Bearings wanted for the link pivots of a small robot gripper that hands people cups and food, so no oil or grease. Measured from the face of the part that holds it: the seat is a 6.00 mm reamed hole in aluminium, at least 4 mm deep, and the link's flat face runs 1.0 mm in front. The pin is steel, 3.92 mm in diameter. Each bearing carries up to 130 N across the pin at full grip, and the link rubs lightly against it sideways. Motion is slow: 47° from shut to open, a few hundred times a day at most. Crumbs and spilled drinks will reach it. The gripper must not rattle, and we'd like to replace the bearings by hand. Thirty-two a year.

The bush is of carbon-filled PTFE, which runs dry against steel and isn't harmed by drinks. The load is 130 N on 4 × 4.9 mm, flange included, or 6.6 MPa. That is nearly twice the 3.4 MPa that handbooks allow plain PTFE: it would creep and wear until the gripper rattles, and slow motion doesn't stop creep. The carbon-filled grade bears about 17 MPa, two and a half times the load. A worn bush is pushed out and replaced.

The body is 4 mm long and 6.04 mm outside, so it is held by a 0.04 mm press in its seat. Pressing closes the bore from 4.00 to about 3.96 mm, which leaves 0.04 mm round the pin. A taper at the far end starts it in the hole by hand.

A flange, 8 mm across and 0.9 mm thick, keeps the link off the aluminium. It leaves 0.1 mm of the 1.0 mm gap, enough to move and too little to rattle.

Thirty-two a year are too few for a mould. Each is turned from rod, reamed and parted off.

The part in build123d (millimetres):

```python
"""Bush, turned from carbon-filled PTFE; plain PTFE would creep under the grip."""

from functools import partial
from build123d import *

SIDE_T = 4
PIN_D = 4
BUSH_D = 6
BUSH_FLANGE = (8, 0.9)
BUSH_TIGHT = 0.04  # on the diameter; the bore closes by as much


def turned(*outline, mode=Mode.ADD):
    """A body of revolution about z, from its (radius, z) corners."""
    with BuildSketch(Plane.XZ) as section:
        with BuildLine():
            Polyline(*outline, close=True)
        make_face()
    revolve(section.sketch, Axis.Z, mode=mode)


BUSH = ((PIN_D / 2, -BUSH_FLANGE[1]), (BUSH_FLANGE[0] / 2, -BUSH_FLANGE[1]), (BUSH_FLANGE[0] / 2, 0), ((BUSH_D + BUSH_TIGHT) / 2, 0),
        ((BUSH_D + BUSH_TIGHT) / 2, SIDE_T - 0.3), (BUSH_D / 2 - 0.25, SIDE_T), (PIN_D / 2, SIDE_T))


def make_turned(outline):
    with BuildPart() as piece:
        turned(*outline)
    return piece.part


make_bush = partial(make_turned, BUSH)

result = make_bush()
```
